When a motorcycle is loaded onto its carrier, the top of the ramp hangs on a catch at the track's end. The ramp ends in the downturned leg of a 25 x 25 mm steel angle, 3 mm thick, between two side rails 133 mm apart, and it slopes at up to 27°. The catch goes on an upright steel end plate, 177 mm wide and 50 high, level with its lower edge. It must hold the leg by at least 10 mm so that the ramp cannot slide away, yet let go when the ramp is lifted. One wheel puts 1,112 N on it. There is a catch at each end of the track, which makes 8,000 a year, all exposed to mud and salt.

The ramp only needs a shelf with a lip, and one bend in a plate gives both. I use 4 mm S235, laser cut and bent on the brake with a 4 mm inside radius, then welded on and powder coated.

The trough is 18 mm wide inside. A 3 mm leg tilted by 27° takes up about 10 mm of that over the lip's height, so it drops in without jamming. The lip stands 14 mm above the shelf, more than the 10 mm asked.

The catch is 127 mm wide, so the ramp's side rails pass it with 3 mm to spare on each side. Even with the wheel's load right at the lip, 18 mm out, the shelf sees 20 N m on 339 mm³, about 59 MPa. The lip's upper corners have an 8 mm radius, as shins will meet them.

The part in CadQuery (millimetres):

```python
"""Ramp mount. A shelf with an upturned lip; the ramp's hook drops in behind the lip."""

import cadquery as cq

TRACK_GAP = 127
MOUNT_T, MOUNT_BEND, MOUNT_OUT, MOUNT_H, MOUNT_CORNER = 4, 4, 22, 18, 8

mount = (
    cq.Workplane("YZ")
    .lineTo(MOUNT_OUT - MOUNT_T - MOUNT_BEND, 0)
    .tangentArcPoint((MOUNT_BEND + MOUNT_T, MOUNT_BEND + MOUNT_T))
    .lineTo(MOUNT_OUT, MOUNT_H)
    .lineTo(MOUNT_OUT - MOUNT_T, MOUNT_H)
    .lineTo(MOUNT_OUT - MOUNT_T, MOUNT_T + MOUNT_BEND)
    .tangentArcPoint((-MOUNT_BEND, -MOUNT_BEND))
    .lineTo(0, MOUNT_T)
    .close()
    .extrude(TRACK_GAP / 2, both=True)
    .edges("|Y")
    .edges(">Z")
    .fillet(MOUNT_CORNER)
)

result = mount
```
